Three power semiconductors at the mains end of a server power supply give off 12 W together and need a heat sink on the circuit board.

Datum: the sink's middle on the board's top; y along the airflow, z up.
- The parts' backs lie in the plane x = −2, with M3 screw holes at z 16 and y −11.5, 6.5 and 18.5. They are 22, 10.3 and 10.3 wide, and their tops reach z 19.5. Screw heads stand up to 6.3 off the backs.
- The board has two plated 1.7 mm holes at x 0, y ±21, for soldering.
- Room: x −14 to 9.5, y −31 to 26, z up to 33.
- Air at up to 40 °C flows along y. The sink must stay under 105 °C.
- 200,000 a year.

Air flows along y, so a constant section along y keeps every fin open to it, and that section can be extruded. I use aluminium 6063, sawn to 49 mm, which backs all three parts.

A 4 mm spine stands behind them and takes the M3 threads. The fins sit only near the top: three, 1.4 mm thick with 2.2 mm gaps, 17 mm across. The lowest starts at z = 21.4, so they reach out over the parts with 1.9 mm to spare and leave the screws open to a driver from the side. The total height is 30 mm.

The section's outline is about 141 mm, which gives 6,900 mm² over the length. The parts cover about 680 mm² of that and the board 200 mm², so 6,000 mm² is open to the air. To hold 12 W at a 65 K rise the air must take 31 W/m²K; that has to be tested in the finished unit.

Aluminium doesn't take ordinary solder, so the foot has two 1.45 mm holes for pressed-in solder pins.

The model, in CadQuery:

```python
"""PFC heat sink."""

import cadquery as cq

M3 = 3
SPINE = 4
SINK_H = 30
FIN_T = 1.4
FIN_PITCH = 3.6
FIN_SPAN = 17
FINS = 3
SINK_PIN_HOLE = 1.45
SINK_PIN_IN = 4
PART_SCREW_Z = 16
BRIDGE_Y = 60
BOOST_FET_Y = 78
BOOST_DIODE_Y = 90
PFC_SINK = dict(y=71.5, length=49, pins=(-21, 21), parts=(BRIDGE_Y, BOOST_FET_Y, BOOST_DIODE_Y))


def sink_corners():
    """(x, z): a spine with fins near its top, which reach out over the parts."""
    half = [(SPINE / 2, 0)]
    for top in (SINK_H - k * FIN_PITCH for k in reversed(range(FINS))):
        half += [(SPINE / 2, top - FIN_T), (FIN_SPAN / 2, top - FIN_T), (FIN_SPAN / 2, top), (SPINE / 2, top)]
    return half[:-1] + [(-x, z) for x, z in half[-2::-1]]


def make_sink(y, length, pins, parts):
    """An extrusion along y that stands on the board, with a tapped hole for each part and two holes for solder pins."""
    sink = (
        cq.Workplane("XZ")
        .polyline(sink_corners())
        .close()
        .extrude(length / 2, both=True)
        .edges("|Y")
        .fillet(0.5)
    )
    screw_holes = (
        cq.Workplane("YZ")
        .pushPoints([(at - y, PART_SCREW_Z) for at in parts])
        .circle(M3 / 2)
        .extrude(FIN_SPAN, both=True)
    )
    pin_holes = (
        cq.Workplane("XY")
        .pushPoints([(0, at) for at in pins])
        .circle(SINK_PIN_HOLE / 2)
        .extrude(SINK_PIN_IN + 1)
    )
    return sink.cut(screw_holes).cut(pin_holes)


result = make_sink(**PFC_SINK)
```
